- Stands under a hollow steel post and ties it to a carrier's chassis. The posts carry a cross beam with the front lifting rings.
- Datum: midpoint between two M6 threads in the chassis lip, 68 apart fore and aft.
- Post: box section, 40 fore and aft, 30 across, 2 mm wall, centred 1 outboard. It is welded on, and its top is closed by the beam.
- Flat bearing surface: from 15 inboard to 18 outboard, where the body's side ends.
- Load: up to 2.3 kN upward when craned.
- Post, beam and foot are washed and coated as one frame.
- Same part left and right. 80 a year.

When the machine hangs from a crane, the foot is a short beam between two screws with the post pulling up in the middle. Each screw takes 1.15 kN, 14 mm from the post's face: 16 N m. A 33 × 8 mm section has 352 mm³, so the stress is about 46 MPa. Eight millimetres also stays flat under the weld.

It is laser-cut from S235, because it is welded to a steel post. The plate uses the whole bearing surface across, 33 mm, which leaves a ledge of 1 to 2 mm beside the post for its weld. Fore and aft it is 90 long, 11 past each screw.

A 10 mm hole under the post lets gas out during welding and the wash drain before coating. The outline is symmetrical fore and aft, so turning it half round fits the other side.

The part in build123d (millimetres):

```python
"""Post foot."""

from build123d import *

SIDES = (-1, 1)
UP = (0, 0, 1)
REAR = (0, 1, 0)
RIGHT = (1, 0, 0)
CLEAR = {2: 2.5, 3: 3.4, 4: 4.5, 5: 5.5, 6: 6.6, 8: 9, 10: 11, 20: 21}  # clearance holes
BODY_HALF = 265
LIP_LINE = 247  # from the carrier's middle to the line of the two screws
DRAIN = 10
EAR_EDGE = 232
POST_X = 248
POST_FOOT = 8
POST_SCREWS = 34


def at(point, z=UP, x=None):
    """A place at a point, with its z axis, and its x axis if that matters."""
    return Location(Plane(point, x_dir=x or (REAR if abs(Vector(z).normalized().X) > 0.9 else RIGHT), z_dir=z))


def across(axis, level=0):
    """The sketch plane across an axis: (y, z) for X, (x, z) for Y, (x, y) for Z."""
    return {"X": Plane.YZ.offset(level), "Y": Plane.XZ.offset(-level), "Z": Plane.XY.offset(level)}[axis]


def outline(corners, plane=Plane.XY):
    """A polygon; a third number rounds that corner."""
    with BuildSketch() as shape:
        with BuildLine():
            Polyline(*[c[:2] for c in corners], close=True)
        make_face()
        for u, v, *radius in corners:
            if radius and radius[0]:
                fillet(shape.vertices().sort_by_distance((u, v, 0))[0], radius[0])
    return shape.sketch.moved(plane.location)


def oblong(u0, u1, v0, v1, r=0):
    return [(u0, v0, r), (u1, v0, r), (u1, v1, r), (u0, v1, r)]


def prism(axis, start, end, corners, mode=Mode.ADD):
    way = {"X": RIGHT, "Y": REAR, "Z": UP}[axis]
    extrude(outline(corners, across(axis, min(start, end))), abs(end - start), dir=way, mode=mode)


def rods(d, points, way, length, mode=Mode.ADD):
    with Locations(*[at(p, way) for p in points]):
        Cylinder(d / 2, length, align=(Align.CENTER, Align.CENTER, Align.MIN), mode=mode)


def holes(d, points, way, depth):
    rods(d, points, way, depth, Mode.SUBTRACT)


def pierce(d, axis, start, end, spots):
    """Holes along an axis, at spots of the plane across it."""
    holes(d, [across(axis, min(start, end)).from_local_coords(s) for s in spots], {"X": RIGHT, "Y": REAR, "Z": UP}[axis], abs(end - start))


def corners(u, v):
    return sorted({(s * u, t * v) for s in SIDES for t in SIDES})


with BuildPart() as foot:
    prism("Z", 0, POST_FOOT, oblong(EAR_EDGE - LIP_LINE, BODY_HALF - LIP_LINE, -POST_SCREWS - 11, POST_SCREWS + 11, 5))
    pierce(CLEAR[6], "Z", 0, POST_FOOT, corners(0, POST_SCREWS))
    pierce(DRAIN, "Z", 0, POST_FOOT, [(POST_X - LIP_LINE, 0)])

result = foot.part
```
